Belt tensioner arm, 100,000 a year. Heights are from the engine bracket; angles run anticlockwise from the arm's centre line, seen from the front.

- Pivot: two flanged bushes, 23 mm outside, flanges seated at 15 and 57 mm. A 33 mm plate lies in front from 58.5 mm.
- Pulley: 65 mm across, rear face at 72.5 mm, on a 6203 bearing (17 mm bore) 41 mm out, from 77.5 to 89.5 mm, under a 0.8 mm shield and an M10 x 30 bolt. Belt load 500 N.
- Spring round the pivot: 5 mm wire, 18.3 mm mean radius, front end at 25.3° seated at 43 mm, 14.1 N m.
- Damper: rubs outward at 24.2 mm radius, 5.5 to 12.5 mm high, 790 N.
- Fixed stops: 28.6 to 36 mm out, 3.1 mm high, faces at 265° and 330° with the arm slack. Allow 50° clockwise, 45 N m.
- Locking pin: 5 mm, 29.9 mm out at 69.5°, into a boss at 28 mm.
- Next belt: at 47 mm, beyond 20 mm radius, 100° to 240°.

One A380 die casting holds spring, damper, pivot and pulley in line. All walls run along the pivot with draft, so the die needs no slides; only the fits, thread and belt clearance are cut.

A cup encloses the spring, with pads and an abutment on its floor. Its mouth is bored to 48.4 mm as the damper's drum. The shoulder ends at 46 mm and is milled to 45.5 mm along the next belt's path.

The beam is a pocketed channel with flanks 3 to 4 mm thick and a middle rib. The post is 16.99 mm and ends 0.5 mm below the bearing's face, so the bolt clamps the ring. Its thread is 17 mm long and starts 6 mm down, which lets the bolt stretch.

The stop lug spans 15° of the 65° between the stops, leaving 50°. It reaches 36 mm out, and the cup's wall is thicker beside it. A 5.3 mm eye takes the pin.

The part in build123d (millimetres):

```python
"""Arm."""

import math
from functools import cache
from build123d import *

REACH = 41  # pivot to pulley axis; the mounting bolt's head passes the pulley on its way in
DRAFT, EDGE = 1.5, 0.8  # cast walls, and the radius of their edges
STOCK, LEAD = 0.5, 0.5  # stock on cast faces that are cut; chamfer on fits
PULLEY_W = 22
PULLEY_Z = 72.5
BEARING_BORE = 17
BEARING_W = 12
BEARING_Z = PULLEY_Z + (PULLEY_W - BEARING_W) / 2
SHIELD_Z = BEARING_Z + BEARING_W
BOLT_D = 10
BOLT_HOLE = 10.5
CUP_Z, CUP_R, CUP_DRAFT = 4, 26.4, 1.25
SHOULDER_Z, NECK_R, NECK_Z, NECK_BLEND = 46, 15.3, 57, 3
PANEL_AT, PANEL_Z, PANEL_R = 146.5, 15, 24.2  # sunk panel: its middle, its rear step, its radius at the shoulder
PANEL_FLARE, PANEL_APEX, PANEL_DRAFT = 58, 5.5, 7  # its flanks: half angle, where they would meet, draft
STRIP_AT, STRIP_W = 153.5, 3  # low strip along the panel's floor
PIP_AT, PIP_D = (4.7, 19.2), 4  # small round pad beside the neck
TRACK_W, TRACK = 10, ((21, 100), (23.5, 171), (23, 271))  # milled clearance for the neighbouring belt: radius and angle of its start, middle and end
DRUM_D, DRUM_Z, FLOOR_Z, CUP_WALL = 48.4, 14, 43, 2.3  # inside of the cup
HUB_R, HUB_Z = 14.5, 15
LUG_FROM, LUG_SPAN, LUG_Z = 315, 15, 0.8  # stop lug: a rib from the beam down past the rim, for 45 N m from a spanner
LUG_R0, LUG_R, STOP_DRAFT = 26.4, 36, 0.8
LUG_BLEND, LUG_CORNER = 1.5, 2.2  # the rib's roots on the cup; the corners of its end, which clear the stops' roots
THICK_R, THICK = 28, (282, 362)  # the cup's wall is thicker where damper and lug load it
ROOT_R, BOSS_R, WALL_T = 26, 12.5, 4  # the flanks touch these circles round pivot and post
ARM_Z = PULLEY_Z - 1.5  # front of the beam
SLOPE_AT, SLOPE_R, SLOPE = (REACH, 7.5), 23.4, 54  # the front falls away as a cone
PARTING_Z, PARTING_R = ARM_Z - 2.5, 21.4  # the die parts on a smaller cone behind it
BACK = ((16, 30), (35, 59.5))  # foot and head of the sloping back
WEB, BEAM_RIB_T = 6, 5.5  # floor of the beam's pockets, and the rib between them
EYE_AT, EYE_R, EYE_D, EYE_HOLE = 69.5, 29.9, 11.6, 5.3  # for a 5 mm locking pin, which goes on into a boss of the engine's bracket 2 mm behind the eye
GUSSET_TOE = (23, 17)
POST_D, POST_Z = BEARING_BORE - 0.01, SHIELD_Z - 0.5  # seat of the 6203
SEAT_D = 24  # shoulder under the inner ring
THREAD_Z = POST_Z - 6  # the thread begins below a counterbore, so that the bolt stretches further and pulls less on the thin post
GATE_W = 12  # flat at the beam's tip, where the gate is trimmed
RECESS_D, RECESS_H = 15.5, 6.5  # behind the post
DECK_Z = 5.5
BUSH_BORE = 20
BUSH_D = 23
BUSH_T = (BUSH_D - BUSH_BORE) / 2
PLATE_D = 33
WIRE = 5
COIL_R = 18.3
TURNS = 6.25
SEAT_W, KEY_W = 6, 7  # pads under the end coils, and the abutments
BACKING_R = COIL_R + WIRE / 2 + 0.1
PITCH = (FLOOR_Z - DECK_Z - WIRE) / TURNS
SHOE_AT, SHOE_SPAN = 265, 60  # the shoe pushes the way the belt does; its span from key to spring
DRUM_LEAD = 0.4
SPRING_FROM = SHOE_AT + SHOE_SPAN / 2 + 0.3
SPRING_TO = SPRING_FROM + 360 * TURNS


def tan(degrees):
    return math.tan(math.radians(degrees))


def polar(r, degrees):
    return r * math.cos(math.radians(degrees)), r * math.sin(math.radians(degrees))


def turned(*corners):
    """A body of revolution about z, from corners (r, z) or (r, z, radius)."""
    with BuildPart() as body:
        with BuildSketch(Plane.XZ) as section:
            Polygon(*[c[:2] for c in corners], align=None)
            for c in corners:
                if len(c) > 2:
                    fillet(section.vertices().sort_by_distance((*c[:2], 0))[0], c[2])
        revolve(axis=Axis.Z)
    return body.part


def sector(r0, r1, start, end):
    """A part of a ring, between two angles."""
    with BuildSketch() as ring:
        Polygon((0, 0), *[polar(2 * r1, start + (end - start) * k / 4) for k in range(5)], align=None)
        Circle(r1, mode=Mode.INTERSECT)
        Circle(r0, mode=Mode.SUBTRACT)
    return ring.sketch


def drafted(plan, z, height, angle):
    """A plan at z, drawn out by height (up or down), and narrowing by the draft angle (widening, if negative)."""
    with BuildPart() as body:
        extrude(plan.moved(Pos(0, 0, z)), abs(height), dir=(0, 0, height))
        draft(body.faces() - body.faces().filter_by(Plane.XY), Plane.XY.offset(z), angle if height > 0 else -angle)
    return body.part


def pad(angle, r0, r1, width, z, height, lean=3):
    """A drafted radial rib that grows from z by height; one flank lies on the radius at angle."""
    with BuildSketch() as plan:
        with Locations(((r0 + r1) / 2, width / 2)):
            Rectangle(r1 - r0, abs(width))
    return Rot(0, 0, angle) * drafted(plan.sketch, z, height, lean)


def brow(builder, side=1):
    """The edges on the beam's side of the pivot where front faces (or rear ones, side -1) meet walls."""
    ends = [f for f in builder.faces() if side * f.normal_at().Z > 0.3]
    walls = [e for f in builder.faces() if abs(f.normal_at().Z) < 0.1 for e in f.edges()]
    return [e for f in ends for e in f.edges() if e in walls and e.center().X > 0]


def cup_r(z):
    return CUP_R + (z - CUP_Z) * tan(CUP_DRAFT)


def mound(top, radius):
    """What lies behind a flat at top that falls away as the beam's front does."""
    foot = 20
    return Pos(*SLOPE_AT) * turned((0, foot), (radius + (top - foot) / tan(SLOPE), foot), (radius, top, 3), (0, top))


def behind_parting():
    """What lies behind the parting of the arm's die: the shoulder, and the slope of the beam."""
    land = cup_r(SHOULDER_Z) + 1.5
    return turned((0, 0), (land + 8, 0), (land + 8, SHOULDER_Z - 12), (land, SHOULDER_Z), (0, SHOULDER_Z)) + mound(PARTING_Z, PARTING_R)


def panel_wedge(grow=0):
    """The flanks of the sunk panel, which open toward the front."""
    apex, far = PANEL_APEX - grow, 60
    half = (far - apex) * tan(PANEL_FLARE)
    with BuildSketch() as plan:
        Polygon((apex, 0), (far, -half), (far, half), align=None)
    return Rot(0, 0, PANEL_AT) * drafted(plan.sketch, SHOULDER_Z + 1, -SHOULDER_Z, PANEL_DRAFT)


def panel():
    """The room that the sunk panel leaves; a low strip runs along its floor."""
    top, root = SHOULDER_Z + 1, PANEL_R + (SHOULDER_Z - PANEL_Z) * tan(1)
    with BuildPart() as room:
        add(turned((PANEL_R, top), (root, PANEL_Z + 2, 2), (cup_r(PANEL_Z) + 0.3, PANEL_Z), (75, PANEL_Z), (75, top)))
        add(panel_wedge(), mode=Mode.INTERSECT)
        fillet([e for e in room.edges() if e.length > 20 and PANEL_Z + 5 < e.center().Z < SHOULDER_Z and math.hypot(e.center().X, e.center().Y) < CUP_R], 1.2)
        add(pad(STRIP_AT, PANEL_R - 2, root + 0.1, STRIP_W, PANEL_Z + 1, top - PANEL_Z, 1), mode=Mode.SUBTRACT)
    return room.part


def beam_plan(inset, start):
    """The beam's outline, from x = start to the post."""
    normal = math.degrees(math.acos((ROOT_R - BOSS_R) / REACH))
    x, y = polar(BOSS_R - inset, normal)
    root = y + (REACH + x - start) / tan(normal)
    with BuildSketch() as plan:
        with BuildLine():
            Polyline((REACH + x, y), (start, root), (start, -root), (REACH + x, -y))
            ThreePointArc((REACH + x, -y), (REACH + BOSS_R - inset, 0), (REACH + x, y))
        make_face()
    return plan.sketch


def behind_back(lift=0):
    """What lies behind the beam's sloping back, or behind the floor of its pockets."""
    (x0, z0), (x1, z1) = BACK
    shift = lift / 2
    with BuildPart() as room:
        with BuildSketch(Plane.XZ) as side:
            Polygon((-50, 0), (70, 0), (70, z1 + lift), (x1 - shift, z1 + lift), (x0 - shift, z0 + lift), (-50, z0 + lift), align=None)
            fillet(side.vertices().filter_by(lambda v: 0 < v.X < 50), 3)
        extrude(amount=50, both=True)
    return room.part


def eye_hole():
    z = BACK[0][1]
    return Pos(*polar(EYE_R, EYE_AT)) * turned((0, z), (EYE_HOLE / 2, z), (EYE_HOLE / 2 + 35 * tan(1.2), z + 35), (0, z + 35))


def pocket():
    """The hollow between the beam's flanks, open toward the neck."""
    with BuildSketch() as plan:
        add(beam_plan(WALL_T, -8))
        with Locations((REACH, 0)):
            Circle(SEAT_D / 2 + 0.45, mode=Mode.SUBTRACT)
        fillet(plan.vertices().filter_by(lambda v: v.X > 0), 1.8)
    return drafted(plan.sketch, ARM_Z + 1, -ARM_Z + 24, DRAFT)


def beam_body():
    """Beam, eye and gusset behind the parting."""
    eye = polar(EYE_R, EYE_AT)
    r = EYE_D / 2 + (ARM_Z - SHOULDER_Z) * tan(CUP_DRAFT)
    way = Vector(GUSSET_TOE) - eye
    tangent = math.degrees(math.atan2(way.Y, way.X) + math.acos(r / way.length))
    with BuildSketch() as plan:
        add(beam_plan(0, 12))
        Circle(cup_r(ARM_Z) - 0.2)
        with Locations((REACH, 0)):
            Rectangle(2 * BOSS_R + 0.4, GATE_W)
        with Locations(eye):
            Circle(r)
        Polygon((0, 0), GUSSET_TOE, Vector(eye) + polar(r, tangent), eye, align=None)
        fillet(plan.vertices().sort_by_distance((*polar(EYE_R - 2, EYE_AT + 13), 0))[0], 3)
    with BuildPart() as body:
        add(drafted(plan.sketch, ARM_Z, BACK[0][1] + 0.1 - ARM_Z, CUP_DRAFT))
        fillet(body.edges().group_by(Axis.Z)[0].filter_by(lambda e: e.center().Y > 20), EDGE)
        add(behind_back(), mode=Mode.SUBTRACT)
    return body.part


def beam_front():
    """The flanks and the eye in front of the parting."""
    with BuildSketch() as plan:
        add(beam_plan(0.25, -2))
        with Locations(polar(EYE_R, EYE_AT)):
            Circle(EYE_D / 2)
        for side, radius in ((-1, 3), (1, 1)):
            fillet(plan.vertices().sort_by_distance((*polar(ROOT_R + 1, EYE_AT + 10 * side), 0))[0], radius)
    with BuildPart() as front:
        add(drafted(plan.sketch, 24, ARM_Z - 20, 1))
        add(mound(ARM_Z, SLOPE_R), mode=Mode.INTERSECT)
        fillet(brow(front), EDGE)
        for hollow in (eye_hole(), pocket()):
            add(hollow, mode=Mode.SUBTRACT)
            fillet(brow(front), EDGE)
    return front.part


def spring_room():
    """The room in the cup: narrower behind the panel, to keep the wall there, with the spring's seat and abutment on its floor."""
    deep, rise = FLOOR_Z - DRUM_Z, tan(DRAFT + 0.1)
    mouth, hub = DRUM_D / 2 - 0.25, HUB_R + (FLOOR_Z - HUB_Z) * tan(1)
    bore, inner = mouth - (DRUM_Z - CUP_Z) * tan(3), PANEL_R - CUP_WALL
    with BuildPart() as room:
        add(turned((0, CUP_Z), (DRUM_D / 2 + DRUM_LEAD, CUP_Z), (mouth, CUP_Z + 2 * DRUM_LEAD), (bore, DRUM_Z), (bore - deep * rise, FLOOR_Z, 1),
                   (hub, FLOOR_Z, 1), (HUB_R, HUB_Z - STOCK), (0, HUB_Z - STOCK)))
        add(turned((inner + deep * rise, DRUM_Z), (30, DRUM_Z), (30, FLOOR_Z + 1), (inner - rise, FLOOR_Z + 1)) & panel_wedge(CUP_WALL), mode=Mode.SUBTRACT)
        for back in (90, 180, 270):
            add(pad(SPRING_TO - back, HUB_R - 1, 25, -SEAT_W, FLOOR_Z, -PITCH * back / 360), mode=Mode.SUBTRACT)
        add(pad(SPRING_TO - 90, BACKING_R, 25, -SEAT_W, FLOOR_Z, -WIRE - 1), mode=Mode.SUBTRACT)
        add(pad(SPRING_TO - 0.15, HUB_R - 1, 25, KEY_W, FLOOR_Z, 0.5 - WIRE), mode=Mode.SUBTRACT)
    return room.part


def pivot_core():
    """The pivot's bore as cast, narrowest where the pins of the two halves meet."""
    r, waist = BUSH_D / 2 - 0.3, (HUB_Z + NECK_Z) / 2
    return turned((0, HUB_Z - STOCK), (r, HUB_Z - STOCK), (r - 0.75, waist), (r, NECK_Z + STOCK), (0, NECK_Z + STOCK))


def beam_hollow():
    """The pocket down to its floor, which is the shoulder and, further out, the web along the back."""
    with BuildPart() as hollow:
        add(pocket())
        split(bisect_by=Plane.XY.offset(SHOULDER_Z))
        add(behind_back(WEB), mode=Mode.SUBTRACT)
        fillet(brow(hollow, -1), EDGE)
    return hollow.part


def beam_rib():
    """The middle rib, from the neck up to the post, clear of the front plate."""
    clear = PLATE_D / 2 + 1.5
    with BuildPart() as rib:
        with BuildSketch(Plane.XZ):
            Polygon((NECK_R - 2, SHOULDER_Z), (BACK[1][0] - 10, SHOULDER_Z), (REACH - 9, BACK[1][1] + 2), (REACH - 9, ARM_Z - 1.5),
                    (clear + 7, ARM_Z - 1.5), (clear, NECK_Z - 1.5), (NECK_R - 2, NECK_Z - 1.5), align=None)
        extrude(amount=BEAM_RIB_T / 2, both=True)
        draft(rib.faces().filter_by(Plane.XZ), Plane.XY.offset(SHOULDER_Z), DRAFT)
    return rib.part


def stop_lug():
    """The cup's thick wall with the rib on it, and the rib's end, which reaches past the rim."""
    flanks = LUG_FROM, LUG_FROM + LUG_SPAN
    rib = sector(LUG_R0, LUG_R, *flanks)
    with BuildSketch() as wall:
        add([rib, sector(LUG_R0, THICK_R, *THICK)])
        fillet([wall.vertices().sort_by_distance((*polar(THICK_R, flank), 0))[0] for flank in flanks], LUG_BLEND)
    with BuildSketch() as end:
        add(rib)
        fillet(end.vertices().sort_by_distance((0, 0, 0))[:2], LUG_CORNER)
    return drafted(wall.sketch, CUP_Z, PARTING_Z, -STOP_DRAFT) + drafted(end.sketch, CUP_Z, LUG_Z - CUP_Z, STOP_DRAFT)


@cache
def arm_casting():
    back, post = BACK[1][1], POST_D / 2 + 0.3
    root = NECK_R + (NECK_Z - SHOULDER_Z) * tan(DRAFT)
    with BuildPart() as arm:
        add(turned((0, CUP_Z), (CUP_R, CUP_Z), (cup_r(ARM_Z), ARM_Z), (0, ARM_Z)))
        add(beam_body())
        add(stop_lug())
        add(behind_parting(), mode=Mode.INTERSECT)
        for hollow in (eye_hole(), beam_hollow(), panel()):
            add(hollow, mode=Mode.SUBTRACT)
        add(beam_front() - Pos(0, 0, -0.3) * behind_parting())
        add(turned((0, FLOOR_Z), (root + 5, FLOOR_Z), (root + 5, SHOULDER_Z), (root, SHOULDER_Z, NECK_BLEND), (NECK_R, NECK_Z + STOCK), (0, NECK_Z + STOCK)))
        add(beam_rib())
        add(Pos(*PIP_AT) * turned((0, FLOOR_Z), (PIP_D / 2 + 0.2, FLOOR_Z), (PIP_D / 2, SHOULDER_Z + 1), (0, SHOULDER_Z + 1)))
        add(spring_room(), mode=Mode.SUBTRACT)
        add(pivot_core(), mode=Mode.SUBTRACT)
        with Locations((REACH, 0)):
            add(turned((0, PARTING_Z - 1), (SEAT_D / 2 + 0.25, PARTING_Z - 1), (SEAT_D / 2, BEARING_Z + STOCK), (post + 0.3, BEARING_Z + STOCK), (post, POST_Z), (0, POST_Z)))
            add(turned((0, back - 4), (RECESS_D / 2, back - 4), (RECESS_D / 2 - 0.7, back + RECESS_H, 1), (3.9, back + RECESS_H), (3.3, BEARING_Z), (3.9, POST_Z), (0, POST_Z)), mode=Mode.SUBTRACT)
    return arm.part


r = BUSH_D / 2
with BuildPart() as arm:
    add(arm_casting())
    # belt clearance
    with BuildSketch(Plane.XY.offset(SHOULDER_Z - STOCK)):
        SlotArc(Edge.make_three_point_arc(*[polar(*p) for p in TRACK]), TRACK_W)
    extrude(amount=6, mode=Mode.SUBTRACT)
    # bore for the bushes with both its end faces, chamfered for the bend of their flanges; the damper's drum
    add(turned((0, HUB_Z - 1), (HUB_R + 1, HUB_Z - 1), (HUB_R + 1, HUB_Z), (r + BUSH_T, HUB_Z), (r, HUB_Z + BUSH_T),
               (r, NECK_Z - BUSH_T), (r + BUSH_T, NECK_Z), (NECK_R + 1, NECK_Z), (NECK_R + 1, NECK_Z + 1), (0, NECK_Z + 1)), mode=Mode.SUBTRACT)
    add(turned((HUB_R + 2, 0), (DRUM_D / 2, 0), (DRUM_D / 2, DRUM_Z), (HUB_R + 2, DRUM_Z)), mode=Mode.SUBTRACT)
    # seat of the bearing, counterbore and M10 thread
    with Locations((REACH, 0)):
        add(turned((POST_D / 2, BEARING_Z), (15, BEARING_Z), (15, POST_Z + 1), (0, POST_Z + 1), (0, BACK[1][1]), (BOLT_D / 2, BACK[1][1]), (BOLT_D / 2, THREAD_Z - 0.1),
                   (BOLT_HOLE / 2, THREAD_Z), (BOLT_HOLE / 2, POST_Z), (POST_D / 2 - LEAD, POST_Z), (POST_D / 2, POST_Z - LEAD)), mode=Mode.SUBTRACT)

result = arm.part
```
